The rear of a robot's elbow is open for service, and its cover is also the panel where cables change over. The housing's flat rim is 132 mm across outside and 114 mm inside, centred on the forearm's roll axis. Four wrist cables have to enter exactly on that axis, through an M32 gland with a 36 mm collar, 10 mm high under a hexagon of 37 mm across flats, because they twist as the forearm rolls. Also needed, anywhere that suits, are a second M32 gland (37 mm across flats, 9 mm high) for two motors, four panel sockets with M20 threads (24 mm across flats) and one M12 user socket (15 mm across flats). All threads have a 1.5 mm pitch, but for the M12 with 1 mm. The cover works against a gasket in weld spatter, at IP54. Plan for 300 a year.

Seven fittings have to share a 114 mm opening, so the layout settles this part. The wrist gland takes the centre. The second gland sits at radius 40 mm, where its hexagon's corners clear the first one's collar by 0.6 mm and stay 1 mm below the first one's hexagon. The five sockets stand on an arc of 43 mm radius, 45° apart, which puts neighbours 33 mm from centre to centre and leaves about 5 mm between the larger hexagons.

The cover is a 132 mm disc of 4 mm 5052 aluminium, cut by laser and painted. All seven holes are tapped in the sheet, so no locknuts have to be held behind it. 4 mm gives the 1.5 mm pitch threads over two and a half turns.

Five M4 screws on a 123 mm circle press the gasket on the 9 mm rim.

The part in FreeCAD (millimetres):

```python
"""Elbow cover."""

import math
import FreeCAD as App
import Part
from FreeCAD import Vector

CLEARANCE = {3: 3.4, 4: 4.5, 5: 5.5, 6: 6.6, 8: 9, 10: 11}


def polar(radius, angle):
    return radius * math.cos(math.radians(angle)), radius * math.sin(math.radians(angle))


def ring(count, circle, start=None):
    """Even spots on a bolt circle, half a pitch off the x axis unless start is given."""
    start = 180 / count if start is None else start
    return [polar(circle / 2, start + 360 * k / count) for k in range(count)]


ROLL_R = 66
REAR_SPOTS = ring(5, 123, 90)
REAR_COVER_T = 4
# (diameter, spots)
WRIST_GLAND_HOLE = (32, [(0, 0)])
REAR_GLAND_HOLE = (32, [polar(40, 198)])
REAR_SOCKETS, REAR_SOCKET_R, REAR_SOCKET_START, REAR_SOCKET_STEP = ["J6 encoder", "J6 power", "J5 power", "J5 encoder", "user lines"], 43, 252, 45
REAR_SOCKET_SPOTS = [polar(REAR_SOCKET_R, REAR_SOCKET_START + k * REAR_SOCKET_STEP) for k in range(len(REAR_SOCKETS))]
USER_SOCKET_HOLE = (12, REAR_SOCKET_SPOTS[-1:])
WRIST_SOCKET_HOLES = (20, REAR_SOCKET_SPOTS[:-1])


def drill(piece, *patterns):
    """Cuts hole patterns."""
    holes = [Part.makeCylinder(d / 2, REAR_COVER_T + 2, Vector(x, y, -1)) for d, spots in patterns for x, y in spots]
    return piece.cut(holes)


REAR_COVER = Part.makeCylinder(ROLL_R, REAR_COVER_T)

result = drill(REAR_COVER, (CLEARANCE[4], REAR_SPOTS), WRIST_GLAND_HOLE, REAR_GLAND_HOLE, WRIST_SOCKET_HOLES, USER_SOCKET_HOLE)
Part.show(result)
```
